Along one side of a low industrial vehicle, the upper part of the frame needs a removable skin that also covers the edge of its top. Taking the middle of that side and the floor as datum, with plus to the right as seen from outside, the neighbouring panels begin at ±753 mm, the skirt below ends at height 217, and the top covers, whose upper face is at 400, stop 42 mm in from the skin's outer face. The frame lies 3 mm behind that face, its top is at 397, with the corner between them set back to clear a bend, and it offers M6 threads at ±245 and ±720, height 238; at −245 and 380, height 360; at 380, height 255; and on top at ±245 and ±720, 25 mm in. People lean and knock against it; 60 are needed a year.

One folded sheet can do both jobs, with no seam along the edge that people touch. It is laser-cut from 3 mm S235, which fills the space in front of the frame, and has its top edge folded back by 40 mm with an inside radius of 4. At 60 a year a press brake needs no special tool for that.

The panel is 1,502 mm long and reaches from 219 to 400 mm, so a gap of 2 mm stays to each neighbour, to the skirt and to the covers.

Eleven holes of 6.6 mm take M6 screws: seven in the face and four in the fold. Unscrewed, the panel comes away without moving the covers. Powder coating protects it.

CAD program (FreeCAD, mm):

```python
"""Long panel. x runs along the side from its middle, y is the height above the floor, and z points outward from the outer face (z = 0), so UP means outward here."""

import math

import FreeCAD as App
import Part
from FreeCAD import Vector

TOP = 400
SKIN, BEND_R, SEAM = 3, 4, 2  # panel sheet, its inner bend radius, gap between panels
BAND_Z, BAND_FLANGE = 219, 40  # lower edge and top flange of this panel
SEAM_Y = 752
LONG_SCREWS = (-720, -245, 245, 720)
BAND_ROW = 238
FLANGE_ROW = 25
BAND_SCREWS = ((-245, 360), (380, 360), (380, 255))
CLEAR = {3: 3.4, 4: 4.5, 5: 5.5, 6: 6.6, 8: 9, 10: 11, 12: 13.5, 16: 17.5, 20: 22}
UP = Vector(0, 0, 1)
AFT = Vector(0, 1, 0)


def bored(shape, d, depth, points, way):
    """The shape with holes that start at the points, in a face that looks along way."""
    return shape.cut([Part.makeCylinder(d / 2, depth, p, -way) for p in points])


def flanged(u0, u1, low, top, flange, thickness=SKIN):
    """A panel with its top edge folded back."""
    outer = BEND_R + thickness
    y, z = top - outer, -outer  # centre of the bend
    k = math.sqrt(0.5)

    a = Vector(u0, low, 0)
    b = Vector(u0, y, 0)
    c = Vector(u0, top, z)
    d = Vector(u0, top, -flange)
    e = Vector(u0, top - thickness, -flange)
    f = Vector(u0, top - thickness, z)
    g = Vector(u0, y, -thickness)
    h = Vector(u0, low, -thickness)

    section = Part.Wire([
        Part.LineSegment(a, b).toShape(),
        Part.Arc(b, Vector(u0, y + outer * k, z + outer * k), c).toShape(),
        Part.LineSegment(c, d).toShape(),
        Part.LineSegment(d, e).toShape(),
        Part.LineSegment(e, f).toShape(),
        Part.Arc(f, Vector(u0, y + BEND_R * k, z + BEND_R * k), g).toShape(),
        Part.LineSegment(g, h).toShape(),
        Part.LineSegment(h, a).toShape(),
    ])
    return Part.Face(section).extrude(Vector(u1 - u0, 0, 0))


length = 2 * SEAM_Y - SEAM
screws = LONG_SCREWS
more = BAND_SCREWS

panel = flanged(-length / 2, length / 2, BAND_Z, TOP, BAND_FLANGE)
panel = bored(panel, CLEAR[6], SKIN, [Vector(u, v, 0) for u, v in [*((u, BAND_ROW) for u in screws), *more]], UP)
panel = bored(panel, CLEAR[6], SKIN, [Vector(u, TOP, -FLANGE_ROW) for u in screws], AFT)

result = panel
Part.show(result)
```
